A robot joint's rotor runs in a ball bearing that must not creep out of its seat. This part keeps it there.

- Bearing: 45 x 58 x 7, sunk level with the face of an aluminium plate. The outer ring, with its seal, reaches in to about 49.5.
- The shaft behind it turns and is 49 across.
- The plate has M3 threads on a 66 mm circle, three at 120°.
- Motor windings start 3 mm behind the bearing's face. Their bore is 79 mm in the two largest joints and 61 mm in the third.
- Thrust on the outer ring: 470 N at the joint's peak torque, in the direction that pushes the bearing out.
- Space is shut for the joint's life; no loose particles or rust near the magnets.
- 600 a year, for the three largest joints of each robot.

I want a flat ring that overlaps the outer ring only. Laser-cut 304 sheet does it without a tool, doesn't rust, and in this grade is hardly magnetic, which helps beside a rotor.

The bore is 54 mm. It covers 2 mm of the outer ring and leaves 2.5 mm round the turning shaft. The outside is 75 mm: enough metal beyond the screws, and in the two largest joints still 2 mm inside the windings' bore. In the third joint the ring reaches under the windings, and 3 - 2 = 1 mm is left between them, so the sheet can't be thicker and no screw head may stand out.

The thrust splits into 470 / 3 = 157 N a screw, and the lever from screw circle to bearing is about 5 mm, so 2 mm of sheet is ample. It also takes the whole countersink of an M3 head, which is 1.9 mm deep, so the heads lie flush. The holes are drilled and countersunk in a jig after cutting.

CAD program (FreeCAD, mm):

```python
"""Large retainer. Keeps the front bearing's outer ring in its seat; it takes the wave generator's thrust, 470 N at the shoulder's peak."""

import math
import FreeCAD as App
import Part
from FreeCAD import Vector

CLEAR = {3: 3.4, 4: 4.5, 5: 5.5, 6: 6.6, 8: 9, 10: 11, 16: 17.5}
SUNK_HEAD = 2.24  # ISO 10642, times the thread
bearing_d = 58
bolt_circle, bolt_count, bolt_size, bolt_first = 66, 3, 3, 0
retainer_d = 75
RETAINER_T = 2


def ring(inside, outside, z0, z1):
    outer = Part.makeCylinder(outside / 2, z1 - z0, Vector(0, 0, z0))
    return outer.cut(Part.makeCylinder(inside / 2, z1 - z0 + 2, Vector(0, 0, z0 - 1)))


def polar(radius, angle, z=0):
    return Vector(radius * math.cos(math.radians(angle)), radius * math.sin(math.radians(angle)), z)


def circle_of(circle, count, first, z=0):
    """The places of a bolt circle at height z."""
    return [polar(circle / 2, first + k * 360 / count, z) for k in range(count)]


def drilled(shape, places, diameter, depth):
    """Holes that go down from each place."""
    for p in places:
        shape = shape.cut(Part.makeCylinder(diameter / 2, depth, p - Vector(0, 0, depth)))
    return shape


def countersunk(shape, places, size, depth, above=1):
    """Clearance holes for ISO 10642 heads whose tops lie at the places."""
    head = SUNK_HEAD * size
    shape = drilled(shape, places, CLEAR[size], depth)
    sink = (head - size) / 2
    for p in places:
        shape = shape.cut(Part.makeCone(size / 2, head / 2 + above, sink + above, p - Vector(0, 0, sink)))
    return shape


retainer = ring(bearing_d - 4, retainer_d, 0, RETAINER_T)
retainer = countersunk(retainer, circle_of(bolt_circle, bolt_count, bolt_first, RETAINER_T), bolt_size, RETAINER_T)

result = retainer.removeSplitter()
Part.show(result)
```
